The front of a toy brick car ends in a wall of two bricks, one stud deep and four wide, with a plate between them. A lamp unit hangs on the upper one. Design one brick that serves in both places.

Heights are from the brick's base, widths from its middle.
- Sits on, and carries, plates with studs 4.9 mm across and 1.7 mm high at 8 mm pitch. Neighbours stand on the same grid, and the next layer starts at 9.6 mm.
- Two pins cross it at 5.8 mm height, 8 mm either side of the middle. Each has a 4.75 mm shank, a 6.0 x 0.8 mm collar that must end flush, and barbs that spring open 6.3 mm behind the collar.
- The kit's cross-hole pattern: 4.9 mm at 8 mm pitch, midway between studs, with a 6.2 x 0.8 mm recess at each end.
- Pulling the lamp off loads each pin with about 17 N.
- Built and taken apart by children, indoors.
- 40,000 a year.

Studs that grip again and again need a tough plastic and an exact mould, so this is injection-moulded ABS. It measures 31.8 x 7.8 x 9.6 mm, 0.1 mm short of the grid on each side.

The inside is hollow, with walls of about 1.5 mm and a 1.1 mm roof. Three barrels of 6.8 mm surround the 4.9 mm holes and leave 0.95 mm of wall. From each barrel's middle upward the plastic runs solid to the roof, because a core drawn downward could not leave a gap there. Slides from both sides form the holes and their recesses. The holes are 6.2 mm long between recesses, so the pins' barbs clear the far edge by 0.1 mm.

Under the barrels stand 3.16 mm pins. With the walls they leave 4.84 mm for a 4.9 mm stud, which is 0.03 mm tight at each contact. The studs on top are bored 3 mm, which leaves them a 0.95 mm wall. Inside and outside have 0.5 degrees of draft.

The part in FreeCAD (millimetres):

```python
"""Cross brick."""

import math

import FreeCAD as App
import Part
from FreeCAD import Vector

PITCH = 8
GAP = 0.1  # each side of a brick stands back from the grid
BRICK_H = 9.6
STUD_D = 4.9
STUD_H = 1.7
STUD_EDGE = 0.25
STUD_BORE = 3  # 3.2 would leave too thin a wall
NARROW_SOCKET_D = 4.84  # a part one stud wide has no tubes, and its walls give more
ROOF = 1.1
UNDER_PIN_D = PITCH - NARROW_SOCKET_D
HOLE_D = 4.9  # cross hole
HOLE_Z = 5.8
RECESS_D = 6.2
RECESS_H = 0.8
BARREL_D = 6.8  # round a cross hole, inside the brick
DRAFT = 0.5
HUB_L = PITCH - 2 * GAP
CAR_STUDS = 4
SLOPE = math.tan(math.radians(DRAFT))


def row(count):
    """The x positions of a centred row on the grid."""
    return [(i - (count - 1) / 2) * PITCH for i in range(count)]


def drafted_block(length, width, height):
    """A block centred on the origin, standing on z = 0, its sides leaning in by the draft."""
    x, y, inset = length / 2, width / 2, height * SLOPE
    # a wedge narrows along y, so it is turned to stand up
    wedge = Part.makeWedge(-x, 0, -y, -y + inset, -x + inset,
                           x, height, y, y - inset, x - inset)
    return wedge.rotated(Vector(0, 0, 0), Vector(1, 0, 0), 90)


def stud(bore=0):
    body = Part.makeCylinder(STUD_D / 2, STUD_H)
    top = [e for e in body.Edges if abs(e.CenterOfMass.z - STUD_H) < 1e-6]
    body = body.makeFillet(STUD_EDGE, top)
    if bore:
        body = body.cut(Part.makeCylinder(bore / 2, 2 * STUD_H, Vector(0, 0, -STUD_H / 2)))
    return body


def brick_room(studs):
    """The hollow of a holed brick: round the barrels of its holes and the pins under them."""
    height, radius, mouth = BRICK_H - ROOF, BARREL_D / 2, NARROW_SOCKET_D + 2 * STUD_H * SLOPE
    room = drafted_block((studs - 1) * PITCH + mouth, mouth, height)
    for x in row(studs - 1):
        # round below, widening towards the roof above
        left = Vector(x - radius, -PITCH, HOLE_Z)
        right = Vector(x + radius, -PITCH, HOLE_Z)
        top = radius + 2 * radius * SLOPE
        arc = Part.Arc(left, Vector(x, -PITCH, HOLE_Z - radius), right).toShape()
        sides = Part.makePolygon([
            right,
            Vector(x + top, -PITCH, HOLE_Z + radius),
            Vector(x - top, -PITCH, HOLE_Z + radius),
            left,
        ])
        barrel = Part.Face(Part.Wire([arc] + sides.Edges)).extrude(Vector(0, 2 * PITCH, 0))
        room = room.cut(barrel)
        room = room.cut(Part.makeCylinder(UNDER_PIN_D / 2, HOLE_Z - 2, Vector(x, 0, 0)))
    return room


studs = CAR_STUDS

part = drafted_block(studs * PITCH - 2 * GAP, HUB_L, BRICK_H)
part = part.cut(brick_room(studs))
for side in (-1, 1):
    for x in row(studs - 1):
        start, inward = Vector(x, side * HUB_L / 2, HOLE_Z), Vector(0, -side, 0)
        part = part.cut(Part.makeCylinder(HOLE_D / 2, HUB_L / 2, start, inward))
        part = part.cut(Part.makeCylinder(RECESS_D / 2, RECESS_H, start, inward))
for x in row(studs):
    part = part.fuse(stud(STUD_BORE).translated(Vector(x, 0, BRICK_H)))

result = part
Part.show(result)
```
